- Purpose: holds a rack drive's reducer on its carrier, and lets the pinion be moved into mesh and clamped there.
- Datum: the pinion's axis, with y toward the rack.
- Reducer: 142 mm square flange, 130 mm spigot 6 mm long, four M12 threads on a 165 mm circle at 45 degrees. The pinion's middle lies 132.5 mm below the flange.
- Carrier: its top lies 112.5 mm above the rack's middle. It has a 116 mm hole on the axis and M12 threads at x = ±104, y = ±55.
- A fixed block faces the plate at y = 98, with a 9 mm hole 10 mm above the carrier.
- Adjustment: 8 mm each way along y.
- Peak tooth force: 17.6 kN along the rack, 6.8 kN away from it and 6.2 kN along the pinion's axis.
- Yearly need: 80.

The heights settle the thickness: 132.5 - 112.5 = 20 mm. The outline is 240 x 180 mm, which puts the clamping screws outside the reducer's flange, within a key's reach.

Four slots, 13.5 mm wide, give the 8 mm each way. An M8 thread in the edge toward the rack takes a draw screw from the fixed block, which pulls the pinion into mesh. Because that screw sets the mesh, the spigot's bore can be an easy 130.15 mm.

In the plate's plane the tooth forces add up to 18.9 kN. Four M12 screws at 40 kN each, with friction of 0.15, hold 24 kN, a thin margin once the drive's twist and the thrust along the axis are added. If the plate did slip along the rack, the slots' sides would stop it within 1.5 mm.

The reducer's screws come from below, in counterbores 13 mm deep that hide their heads. The S235 blank is laser-cut; bore, slots and counterbores are milled, and the plate is blackened.

The part in CadQuery (millimetres):

```python
"""Drive plate."""

import cadquery as cq

CLEAR = {5: 5.5, 6: 6.6, 8: 9, 10: 11, 12: 13.5, 16: 17.5, 20: 22, 24: 26, 36: 39}  # clearance holes
PITCH = {5: 0.8, 6: 1, 8: 1.25, 10: 1.5, 12: 1.75, 16: 2, 24: 3}
LEAD_IN = 0.5
TOOLING_D = 8
DRIVE_L = 240
DRIVE_W = 180
DRIVE_T = 20
DRIVE_SLIDE = 8
DRIVE_SCREWS = [(s * 104, t * 55) for s in (-1, 1) for t in (-1, 1)]
DRIVE_SINK, DRIVE_SINK_D, DRAW_TAP, DRAW_DRILL = 13, 20, 16, 21
SPIGOT_PLAY = 0.15  # the draw screw sets the mesh, so the plate need not locate the reducer closely
DRIVE_TOOLING = [(-88, 0), (88, 0), (0, -78)]
BIG_REDUCER_SPIGOT = 130
BIG_REDUCER_CIRCLE = 165


def make_drive_plate():
    """The reducer stands on z = 0; slots let the draw screw pull it toward the rack, along +y."""
    return (
        cq.Workplane("XY")
        .rect(DRIVE_L, DRIVE_W)
        .extrude(-DRIVE_T)
        .faces(">Z")
        .workplane(origin=(0, 0, 0))
        .hole(BIG_REDUCER_SPIGOT + SPIGOT_PLAY)  # for the 142 reducer's 130 h7 spigot
        .faces(">Z")
        .edges("%CIRCLE")
        .chamfer(LEAD_IN)
        .faces("<Z")
        .workplane(origin=(0, 0, 0))
        .polarArray(BIG_REDUCER_CIRCLE / 2, 45, 360, 4)
        .cboreHole(CLEAR[12], DRIVE_SINK_D, DRIVE_SINK)
        .faces(">Z")
        .workplane(origin=(0, 0, 0))
        .pushPoints(DRIVE_TOOLING)
        .hole(TOOLING_D)
        .faces(">Z")
        .workplane(origin=(0, 0, 0))
        .pushPoints(DRIVE_SCREWS)
        .slot2D(2 * DRIVE_SLIDE + CLEAR[12], CLEAR[12], 90)
        .cutThruAll()
        .faces(">Y")
        .workplane(origin=(0, DRIVE_W / 2, -DRIVE_T / 2))
        .cboreHole(8 - PITCH[8], 8, DRAW_TAP, DRAW_DRILL)
    )


result = make_drive_plate()
```
